With this slider the owner sets a pool cleaner's path by hand. It runs in an arc opening at the rear of a 2.5 mm thick deck, between radii 109.5 and 114.5 from the disc's centre and 18.5° to each side of the rear, and is put in from above; the opening's outer edge can spring a little. It needs five positions, 3.75° apart. Six teeth on the deck at that pitch, centred on the rear, 2 mm high and 3.6 wide, lie between radii 96.5 and 101.3. Inward of radius 101 the deck itself rises, by 2.4 mm at radius 96.5. Underneath, at the middle of the opening, a 5 mm pin points inward to radius 112.4. Its centre rests 8.9 mm below the deck's top, and the slider must hold it from 1.2 mm above that to 3.6 mm below, 1.2 mm a position, against up to about 5 N. The pin comes in from below at the rest position. Sand gets everywhere. 20,000 a year.

One moulding can be slider, cam and click spring if the material is slippery and springy, hence acetal. A plate rests on both edges of the opening, and 0.8 mm barbs at the two ends of a web below snap under the deck.

The cam is a sloping groove, 1.2 mm down for 7.4 mm along. It is 6.1 mm high for the 5 mm pin, so sand has 1.1 mm to escape. In the highest position the pin presses on the other flank, so the groove steps up there by the same 1.1 mm. A gap in the lower rail lets the pin in at its rest position.

A leaf tapering from 2.5 to 1.5 mm carries a nose that reaches 1.5 mm in between the teeth, 0.3 mm of it preload. I estimate 4.5 N to leave a notch. An upright fin over the leaf takes the fingers.

The part in FreeCAD (millimetres):

```python
"""Ring adjuster. Slider snapped into the slot: its pawl clicks between the teeth, and a sloping groove under the deck raises or lowers the rear of the outer ring, which carries the pin (the follower).

The origin is on the disc's axis, 36 mm under the deck's top; z is up and the rear is -y. The slider is drawn in its middle position.
"""

from math import cos, hypot, radians, sin, tan
import FreeCAD as App
import Part
from FreeCAD import Vector

WALL = 2.5
PLAY = 0.2  # running clearance between mouldings
DISC_R = 127
RIM_TOP = 36
SLOT_R = 109.5
GAP_W = 5  # the slot's width where the adjuster runs
CHAMBER_LOW = 14
OUTER_R = 120.5
OUTER_Z = 25.2
OUTER_DIP = 0.67
NOTCH = 3.75
SETTING = 1  # notches from the middle
SLIDER_HALF, SLIDER_IN, SLIDER_OUT, SLIDER_T = 11, 102.5, 115.7, 2.8
SLIDER_PLAY = 0.1  # on each face
SLIDER_LOW, RAIL_OUT = RIM_TOP + SLIDER_PLAY, SLOT_R + GAP_W - SLIDER_PLAY
TRACK_R, RAIL_H = 111.8, 2  # the cam groove's floor, and the rails along it
SAND_GAP = 1.1  # behind the follower, on the flank that it doesn't press
BARB, BARB_H, BARB_GAP = 0.8, 2.2, 10
FIN_T, FIN_IN, FIN_H = 3.4, 96.5, 10.5
TOOTH_OUT = 101.3
PAWL_L, PAWL_T, PAWL_TIP, PAWL_H = 17, 2.5, 1.5, 2.4
PAWL_FACE, PAWL_BAY = TOOTH_OUT + 0.3, 105.3
DETENT, NOSE_W = 1.5, 2.7  # the pawl's nose is drawn 0.3 deeper than it sits between two teeth: its preload
FOLLOWER_D, FOLLOWER_R, FOLLOWER_Z, LIFT = 5, 112.4, 29.8, 1.2  # LIFT: at the follower for each notch
STEP = (FOLLOWER_R + RAIL_OUT) / 2 * sin(radians(NOTCH))
TRACK_W = FOLLOWER_D + SAND_GAP
OUTER_PLACE = App.Placement(Vector(0, 0, 0), App.Rotation(Vector(1, 0, 0), OUTER_DIP), Vector(0, OUTER_R, OUTER_Z))
UPRIGHT = App.Placement(Vector(0, 0, 0), App.Rotation(Vector(1, 0, 0), 90))  # x stays, y becomes the height


def rear(r, angle):
    """The point at that radius and angle from the rear."""
    return r * sin(radians(angle)), -r * cos(radians(angle))


def radial(angle):
    """The upright plane through the centre at that angle from the rear: x is the radius, y the height."""
    return App.Placement(Vector(0, 0, 0), App.Rotation(Vector(0, 0, 1), angle - 90)) * UPRIGHT


def outline(*points):
    """A closed outline; a third number rounds that corner."""
    corners = [Vector(p[0], p[1], 0) for p in points]
    bends = []
    for i, p in enumerate(points):
        corner = corners[i]
        if len(p) > 2:
            a = (corners[i - 1] - corner).normalize()
            b = (corners[(i + 1) % len(corners)] - corner).normalize()
            slant = a.getAngle(b) / 2
            reach = p[2] / tan(slant)
            middle = corner + (a + b).normalize() * (p[2] / sin(slant) - p[2])
            bends.append([corner + a * reach, middle, corner + b * reach])
        else:
            bends.append([corner])
    edges = []
    for i, bend in enumerate(bends):
        edges.append(Part.LineSegment(bends[i - 1][-1], bend[0]).toShape())
        if len(bend) > 1:
            edges.append(Part.Arc(*bend).toShape())
    return Part.Face(Part.Wire(edges))


def track(start, end, under=0.0):
    """Points along the cam groove's upper flank, or so far under it, between two places measured from the fin.
    There is no backlash: in the first four notches the ring's spring and the floor press the follower against the upper flank,
    and in the fifth the groove steps up by its gap, so that the ring's spring presses it on the lower one."""
    rest = OUTER_PLACE.multVec(Vector(0, -FOLLOWER_R, FOLLOWER_Z)).z + FOLLOWER_D / 2 * hypot(1, LIFT / STEP) + 0.03
    places = [start, *(x for x in (-STEP * (SETTING + 1), -STEP * SETTING) if start < x < end), end]
    return [(x, rest + LIFT * notch + SAND_GAP * min(max(notch, 0), 1) - under) for x in places for notch in [-x / STEP - SETTING]]


def cam_groove():
    """The groove, and the hollows between three pads above it. The follower comes up through a gap in the lower rail, at the notch where the ring lies at rest."""
    end = rear(SLIDER_OUT, SLIDER_HALF)[0]
    profiles = [outline(*track(-end, end, TRACK_W), *track(-end, end)[::-1])]
    for a, b in ((6 - end, -1.2), (1.2, end - 3)):
        profiles.append(outline(*track(a, b, -RAIL_H), (b, SLIDER_LOW), (a, SLIDER_LOW)))
    solids = [p.transformed(UPRIGHT.toMatrix()).extrude(Vector(0, -DISC_R, 0)) for p in profiles]
    gap_w = FOLLOWER_D + 3 * PLAY
    solids.append(Part.makeBox(gap_w, DISC_R, FOLLOWER_Z - FOLLOWER_D / 2 - CHAMBER_LOW,
                               Vector(-STEP * SETTING - gap_w / 2, -DISC_R, CHAMBER_LOW)))
    groove = solids[0].fuse(solids[1:]).removeSplitter()
    return groove.cut(Part.makeCylinder(TRACK_R, 2 * RIM_TOP))


low, web, catch = SLIDER_LOW, SLOT_R + SLIDER_PLAY, RIM_TOP - WALL - SLIDER_PLAY
top, half = low + SLIDER_T, rear(RAIL_OUT, SLIDER_HALF)[0]

# The plate rests on both edges of the slot; under it, a barbed web runs on the deck's edge and three pads on the rim band's
section = outline((SLIDER_IN, low), (web, low), (web, catch), (SLOT_R - BARB, catch), (SLOT_R - BARB, catch - 0.4), (web, catch - BARB_H), (web + 0.2, CHAMBER_LOW),
                  (RAIL_OUT, CHAMBER_LOW), (RAIL_OUT, low), (SLIDER_OUT, low), (SLIDER_OUT - 0.1, top + 0.2, 1.5), (SLIDER_IN, top - 0.4, 0.8))
slider = section.transformed(radial(-SLIDER_HALF).toMatrix()).revolve(Vector(0, 0, 0), Vector(0, 0, 1), 2 * SLIDER_HALF)
slider = slider.cut(cam_groove())
end = half + 2
below = outline(*track(0.6 - half, half - 0.6, TRACK_W + RAIL_H), (half - 0.1, catch - BARB_H), (half, low), (end, low), (end, 0), (-end, 0), (-end, low), (-half, low), (0.1 - half, catch - BARB_H))
slider = slider.cut(below.transformed(UPRIGHT.toMatrix()).extrude(Vector(0, -DISC_R, 0)))

# The barb stays at each end only
barb_cut = Part.makeCylinder(web, BARB_H, Vector(0, 0, catch - BARB_H))
barb_cut = barb_cut.common(Part.makeBox(2 * BARB_GAP, DISC_R, BARB_H, Vector(-BARB_GAP, -DISC_R, catch - BARB_H)))
slider = slider.cut(barb_cut).removeSplitter()

# The plate's inner edge: blunt corners, and a bay for the pawl
flank = NOSE_W / 2 + PAWL_FACE + DETENT - TOOTH_OUT
cuts = [outline((s * (PAWL_L + 0.5), -100), (s * end, -100), (s * end, -108)) for s in (1, -1)]
cuts.append(outline((-PAWL_L, -100), (-PAWL_L, -PAWL_BAY), (flank + 1.2, -PAWL_BAY), (flank + 1.2, -100)))
for c in cuts:
    slider = slider.cut(c.translated(Vector(0, 0, low)).extrude(Vector(0, 0, SLIDER_T + 1)))

# The pawl is a tapered leaf with a nose under the fin; it takes about 4.5 N to leave a notch
face, nose = -PAWL_FACE, DETENT - TOOTH_OUT
pawl = outline((-PAWL_L - 1, face - PAWL_T), (flank, face - PAWL_TIP), (flank, face), (NOSE_W / 2, nose), (-NOSE_W / 2, nose), (-flank, face), (-PAWL_L - 1, face))
pawl = pawl.translated(Vector(0, 0, low)).extrude(Vector(0, 0, PAWL_H))
slider = slider.fuse(pawl).removeSplitter()

under = low + PAWL_H + 1
side = outline((SLOT_R + 3, top - 1), (SLOT_R + 3, top), (99.5, RIM_TOP + FIN_H + 1.5, 2), (FIN_IN, under + 1), (FIN_IN, under), (PAWL_BAY, under), (PAWL_BAY, top - 1))
fin = side.transformed(radial(0).toMatrix()).translated(Vector(-FIN_T, 0, 0)).extrude(Vector(2 * FIN_T, 0, 0))
taper = outline((-FIN_T / 2, low), (FIN_T / 2, low), (FIN_T / 2 - 0.6, low + FIN_H + 2), (0.6 - FIN_T / 2, low + FIN_H + 2))
fin = fin.common(taper.transformed(UPRIGHT.toMatrix()).extrude(Vector(0, -DISC_R, 0)))
slider = slider.fuse(fin).removeSplitter()

result = slider
Part.show(result)
```
